- Carries a steered front wheel of a 5.5 kg laden robot and turns it about an upright 3 mm kingpin.
- Datum: where kingpin and wheel axle cross; outboard and rearward positive.
- Kingpin: held in jaws whose inner faces are 10.25 above and below the axle. The web that joins them begins 5.5 inboard, and the knuckle's nose must swing clear of it.
- Axle: 5 mm, in two 5 × 11 × 5 bearings between its shoulder at 4.5 outboard and a hexagon's boss at 16.7.
- Tie rod: ball on an M3 screw, 33 rearward and 13 inboard.
- Steering limit: must stop at 40°, against an upright face 5.5 behind the kingpin that lies 8 to 12 inboard.
- Wheel: rim of 26.5 inside radius from 3 outboard on, dish at 17.
- Load: an inward knock of 165 N at the tread, 62 below the axle.
- Grit and dry floors. 40 a year, left and right.

The knock sets the material. With ears centred 7.9 mm above and below the axle, it pulls the upper one with 165 × 62 / 15.8 − 82 = 565 N. Behind the pin two planes of about 3.45 × 4.2 mm take that, at 20 MPa in shear. A print could split along its layers there, so I mill the knuckle from solid PA6 plate.

It is 20 mm high and symmetrical top to bottom, so one part serves left and right. From both faces it steps down to a 10 mm heel and then a 4 mm steering arm. The heel's flat meets the stop face at 40°.

The inner bearing has to go in from the kingpin's side, so an 11.6 mm mouth opens between the ears. Each seat is bored to 10.96 mm for a tight fit, and a 2 mm lip between them locates both outer rings.

The model, in FreeCAD:

```python
"""Knuckle, about the point where kingpin and axle cross: x runs rearward, z outboard along the axle, and y along the kingpin."""

import math
import FreeCAD as App
import Part
from FreeCAD import Vector

LEFT, RIGHT = SIDES = (-1, 1)
EDGE = 0.3  # lead-in chamfer
PIN_HOLE = 3.1


def polar(origin, length, angle):
    return origin[0] + length * math.cos(math.radians(angle)), origin[1] + length * math.sin(math.radians(angle))


HUB_D = 16
HUB_END = 16.5
BEARING_D = 11
BEARING_WIDTH = 5
BEARING_LIP = 9.2
BEARING_SEAT = BEARING_D - 0.04  # tight in plastic; a lip and the axle locate each bearing both ways
HUB_BEARINGS, HUB_MOUTH = (4.5, HUB_END - BEARING_WIDTH), 4
KNUCKLE_HALF, KNUCKLE_NOSE, KNUCKLE_THROAT, KNUCKLE_MOUTH = 10, 5, 3.2, BEARING_D + 2 * EDGE  # the inner bearing goes in between the ears
LOCK, LOCK_FACE, HEEL_REACH, HEEL_HALF, HEEL_END = 40, 5.5, 12, 5, 14
STEERING_ARM, STEERING_ARM_THICK, STEERING_EYE = (33, -13), 4, 4.5  # aimed at the middle of the rear axle (Ackermann)
Y, Z = Vector(0, 1, 0), Vector(0, 0, 1)


def heading_to(a, b):
    return math.degrees(math.atan2(b[1] - a[1], b[0] - a[0]))


def touching(point, centre, radius, side):
    """Where a tangent from a point meets a circle."""
    return polar(centre, radius, heading_to(centre, point) + side * math.degrees(math.acos(radius / math.dist(point, centre))))


def block(xs, ys, zs):
    return Part.makeBox(abs(xs[1] - xs[0]), abs(ys[1] - ys[0]), abs(zs[1] - zs[0]), Vector(min(xs), min(ys), min(zs)))


def hole(diameter, start, direction, depth):
    return Part.makeCylinder(diameter / 2, depth, start, direction)


def lead_in(diameter, start, direction):
    return Part.makeCone(diameter / 2 + EDGE, diameter / 2, EDGE, start, direction)


def seat(diameter, start, direction, depth):
    """A bore with a lead-in chamfer at its mouth."""
    return [hole(diameter, start, direction, depth), lead_in(diameter, start, direction)]


def pivot(diameter, start, direction, length):
    """A through bore with a lead-in at each end."""
    return seat(diameter, start, direction, length) + [lead_in(diameter, start + direction * length, direction * -1)]


def across(side, span):
    return side * span[0], side * span[1]


def hub_bores(direction, mouth):
    """Seats for the two wheel bearings, with a lip between them."""
    inner, outer = HUB_BEARINGS
    return (
        [hole(BEARING_LIP, direction * mouth, direction, HUB_END - mouth)]
        + seat(BEARING_SEAT, direction * mouth, direction, inner + BEARING_WIDTH - mouth)
        + seat(BEARING_SEAT, direction * HUB_END, direction * -1, HUB_END - outer)
    )


def knuckle_plan(y):
    """Seen along the kingpin, as (x, z): hub, steering arm, heel, throat and nose."""
    half, throat_off = HUB_D / 2, LOCK_FACE - KNUCKLE_THROAT
    throat = polar(polar((0, 0), throat_off, LOCK), math.sqrt((KNUCKLE_NOSE + KNUCKLE_THROAT) ** 2 - throat_off**2), LOCK - 90)
    heel = polar(polar((0, 0), LOCK_FACE, LOCK), HEEL_REACH, LOCK - 90)
    nose = [touching((-half, 0), (0, 0), KNUCKLE_NOSE, RIGHT), (0, -KNUCKLE_NOSE), polar((0, 0), KNUCKLE_NOSE, heading_to((0, 0), throat))]
    tip = [touching((half, HUB_END), STEERING_ARM, STEERING_EYE, LEFT), polar(STEERING_ARM, STEERING_EYE, -LOCK), touching(heel, STEERING_ARM, STEERING_EYE, RIGHT)]

    def lines(*points):
        return Part.makePolygon([Vector(x, y, z) for x, z in points]).Edges

    def arc(*points):
        return [Part.Arc(*[Vector(x, y, z) for x, z in points]).toShape()]

    edges = lines(nose[0], (-half, 0), (-half, HUB_END), (half, HUB_END), tip[0])
    edges += arc(*tip)
    edges += lines(tip[-1], heel, polar(throat, KNUCKLE_THROAT, LOCK))
    edges += arc(polar(throat, KNUCKLE_THROAT, LOCK), polar(throat, KNUCKLE_THROAT, 90), nose[-1])
    edges += arc(*reversed(nose))
    return Part.Face(Part.Wire(edges))


KNUCKLE_STEPS = [(HUB_D / 2, HEEL_HALF), (HEEL_END, STEERING_ARM_THICK / 2)]  # from this x on, half its height

knuckle = knuckle_plan(-KNUCKLE_HALF).extrude(Y * (2 * KNUCKLE_HALF))
cuts = []
for x, half in KNUCKLE_STEPS:
    for side in SIDES:
        cuts.append(block((x, 2 * STEERING_ARM[0]), across(side, (half, KNUCKLE_HALF)), (-2 * HUB_END, HUB_END)))
cuts.append(hole(KNUCKLE_MOUTH, Z * HUB_MOUTH, Z * -1, HUB_MOUTH + 2 * KNUCKLE_NOSE))  # runs out well past the nose
cuts += hub_bores(Z, HUB_MOUTH)
cuts += pivot(PIN_HOLE, Vector(0, -KNUCKLE_HALF, 0), Y, 2 * KNUCKLE_HALF)
cuts.append(hole(PIN_HOLE, Vector(STEERING_ARM[0], -STEERING_ARM_THICK / 2, STEERING_ARM[1]), Y, STEERING_ARM_THICK))
for tool in cuts:
    knuckle = knuckle.cut(tool)

result = knuckle.removeSplitter()
Part.show(result)
```
